- End flange of the bracket that carries two folding support legs at one end of a demolition robot. It joins the bracket to the chassis.
- Datum: the middle of the chassis's hole pattern. The 12.7 mm end plate has six 17.5 mm holes, at 104 mm either side and at heights of -65, 0 and +65 mm. One fitter, working inside the chassis, makes the joint.
- The bracket's neck, a box section 152.4 wide, 101.6 high and 6.35 mm thick, is welded to the outer face, centred 20 mm above the datum.
- Four 8 mm hoses pass from the chassis into the neck, centred 3 mm above the datum.
- Worst load: one foot carries 6.8 kN, 650 mm to the side.
- The shop's deburring drum takes 300 mm.
- 300 a year, outdoors.

The fitter inside the chassis cannot hold nuts outside it as well, so the flange itself is tapped: six M16 threads, with the screws put in from inside. Plate of 15.9 mm gives each thread about one diameter of length.

The loaded foot twists the bracket by 6.8 kN x 0.65 m = 4.4 kN·m. Shared over the pattern, that is about 6.6 kN across each corner screw, which is little for M16.

The plate is 260 x 180 mm, which leaves 17 mm or more between every thread and the edge. The deburring drum sets the corner radius: with 12 mm the plate would measure 307 mm across its rounded corners, 7 mm too much. With 25 mm it measures 297 mm, and keeps the 17 mm beside the threads. The threads start 20 mm outside the neck's walls, clear of the weld.

A 46 mm hole lets the hoses through and lies wholly inside the neck. The blank is S355, laser-cut, then drilled and tapped in a jig.

CAD program (CadQuery, mm):

```python
"""Bracket flange. x runs across and y is the height above the floor, so the brief's datum lies at (0, 305). The face on z = 0 lies against the chassis."""

import cadquery as cq

T16 = 15.88
HOSE_WAY = 46
HOSE_WAY_Z = 308
BRACKET_BOLTS = [(x, z) for x in (-104, 104) for z in (240, 305, 370)]


def plate(xs, ys, radius, thickness, *holes):
    """A flat piece on z = 0, with holes given as (diameter, centres)."""
    piece = (
        cq.Workplane("XY")
        .moveTo((xs[0] + xs[1]) / 2, (ys[0] + ys[1]) / 2)
        .rect(xs[1] - xs[0], ys[1] - ys[0])
        .extrude(thickness)
        .edges("|Z")
        .fillet(radius)
    )
    for diameter, centres in holes:
        piece = piece.cut(cq.Workplane("XY").pushPoints(centres).circle(diameter / 2).extrude(thickness))
    return piece


def both(size):
    return (-size, size)


result = plate(both(130), (215, 395), 25, T16, (16, BRACKET_BOLTS), (HOSE_WAY, [(0, HOSE_WAY_Z)]))  # the corners let it into the deburring drum
```
